- A cyan diffuser over the LEDs on the outer, left flank of a robot's front sensor pod. It makes the robot noticeable from ahead and from the side.
- Datum: the pod's upright axis, at its top face.
- Pod: a half-round nose of 85 mm radius, running into a straight flank. Seen from the side, the flank ends 50 mm behind the axis at the top, 78 mm behind from 34 to 102 mm down, and 66 mm behind at 116 mm down.
- LEDs, sunk just below the surface: two 6 mm strips, centred 6 and 110 mm down, from 20 mm beside the nose's centreline to 46 mm behind the axis; and one upright bar, 54 to 66 mm behind the axis, 28 to 108 mm down.
- The flank between the strips stays bare.
- Rain, sun, brushing contact; no other load.
- 40 a year.

The LEDs draw a C that opens toward the nose, so the diffuser is one C-shaped shell: two bands round the nose, joined by an upright at the rear. One piece has no joints over the corners, where dark gaps would show.

It curves round an 85 mm radius and has a stepped outline, which would need a mould or a bent and trimmed sheet. For 40 a year I print it in tinted resin. Bare, that resin yellows and turns brittle in the sun, so its outside and edges get a UV-blocking clear lacquer before it is glued on. The inside is masked and stays bare: it lies against the pod, out of the sun, and the glue grips the resin itself. Where brushes against walls wear the lacquer through, it has to be renewed.

The bands are 12 mm high over 6 mm strips, which leaves nearly 3 mm above and below for glue on the pod's skin. The upright starts 50 mm behind the axis and ends with the flank at 78, so the 12 mm bar has about 4 mm of glue land in front and more behind. At the front the bands start 16 mm from the centreline, 4 mm before the LEDs do. The shell is 4 mm thick all over, to spread the light and stand a brush against a wall, and its rear edge follows the pod's slanted corners so that nothing overhangs.

CAD program (FreeCAD, mm):

```python
"""Left pod light. x points rearward, -y to the left and z up; the origin lies on the pod's axis, 58 above the pod's top face.
Printed in tinted resin; UV-blocking clear lacquer on the outside and edges, the inside bare for the glue."""

import math
import FreeCAD as App
import Part
from FreeCAD import Vector

LIGHT_H = 12
POD_LIGHT_T = 4
NECK_H = 58
BUMPER_R = 85
BUMPER_H = 125
BUMPER_GAP = 11

BUMPER_TOP, BUMPER_LOW = -NECK_H, -NECK_H - BUMPER_H
BUMPER_LIGHT_Z = (BUMPER_LOW + 9, BUMPER_TOP)


def nose_arc(r):
    """Arc round the pod's nose, from the gap to the flank."""
    start = math.asin((BUMPER_GAP + 5) / r)
    angles = (start, (start + math.pi / 2) / 2, math.pi / 2)
    points = [Vector(-r * math.cos(a), -r * math.sin(a), BUMPER_LOW) for a in angles]
    return Part.Arc(*points).toShape(), points[0]


def pod_light_blank(rear=80):
    """What lies on the lower pod's flank, from the gap at its nose rearward."""
    r = BUMPER_R + POD_LIGHT_T
    outer, outer_end = nose_arc(r)
    inner, inner_end = nose_arc(BUMPER_R)
    flank = Part.makePolygon([
        Vector(0, -r, BUMPER_LOW),
        Vector(rear, -r, BUMPER_LOW),
        Vector(rear, -BUMPER_R, BUMPER_LOW),
        Vector(0, -BUMPER_R, BUMPER_LOW),
    ])
    end = Part.makeLine(inner_end, outer_end)
    wire = Part.Wire([outer, *flank.Edges, inner, end])
    return Part.Face(wire).extrude(Vector(0, 0, BUMPER_H + NECK_H))


def wing_face():
    """Side view of the light, open toward the nose between its two strips."""
    low, top = BUMPER_LIGHT_Z
    corners = [
        (-100, low), (66, low), (78, low + 14), (78, top - 34), (50, top), (-100, top),
        (-100, top - LIGHT_H), (50, top - LIGHT_H), (50, low + LIGHT_H), (-100, low + LIGHT_H),
    ]
    points = [Vector(x, -100, z) for x, z in corners]
    return Part.Face(Part.makePolygon(points + points[:1]))


def make_pod_light():
    return pod_light_blank().common(wing_face().extrude(Vector(0, 100, 0)))


result = make_pod_light()
Part.show(result)
```
